On top of a glazing robot's sliding boom, a crosswise boss holds the pin about which two tilt links swing. The pin is 20 mm and turns in two flanged bushes, 23 mm outside and 21.5 long, with flanges 1.5 thick and 30 across.

Measured from the boom's middle, the links' inner faces are 83.4 mm out on each side, and each link is 15 mm thick. The boss lies across the boom's top, which is 78.4 mm wide, and on two gussets that reach 79 mm out; two ears for another cylinder are cut to straddle its middle. With a pane overhead the links push up and back with as much as 21 kN in all, half at each end. Eighty a year are needed, and they work outdoors.

Each end takes about 10.5 kN. On a 20 mm pin in a 21.5 mm bush that is 24 MPa, so two short bushes at the ends are enough and the middle can stay hollow.

I face the boss from thick S355 tube, 32 mm outside and 22 mm inside, which leaves 1 mm in the bore to cut later. The bore is the bushes' seat over its whole length, so one reamer passes straight through and both seats line up. It is bored out and reamed to 23 mm after welding, because the welds would pull a finished bore out of round.

The length is 163 mm. With a 1.5 mm flange on each end it measures 166 mm, and the links stand 166.8 mm apart, which leaves 0.4 mm of play a side.

If the boss stood out from the boom unsupported, the link's middle would be 52 mm beyond the side and the ring would see about 230 MPa. The gussets under it take a share of that. A 0.5 mm chamfer at each end leads the bushes in.

CAD program (OpenSCAD, mm):

```openscad
// Link boss, with its bore as finished after welding. z runs along the pin from one end; the boom's middle is at z = 81.5.

$fn = 96;

LEAD = 0.5;  // lead-in chamfer
BUSH_D = 23;
LINK_BOSS_D = 32;
LINK_BOSS_L = 163;

// A turned ring with all four rims chamfered.
module ring(outside, inside, length, lead) {
    rotate_extrude()
        polygon([
            [inside / 2 + lead, 0],
            [outside / 2 - lead, 0],
            [outside / 2, lead],
            [outside / 2, length - lead],
            [outside / 2 - lead, length],
            [inside / 2 + lead, length],
            [inside / 2, length - lead],
            [inside / 2, lead]
        ]);
}

ring(LINK_BOSS_D, BUSH_D, LINK_BOSS_L, LEAD);
```
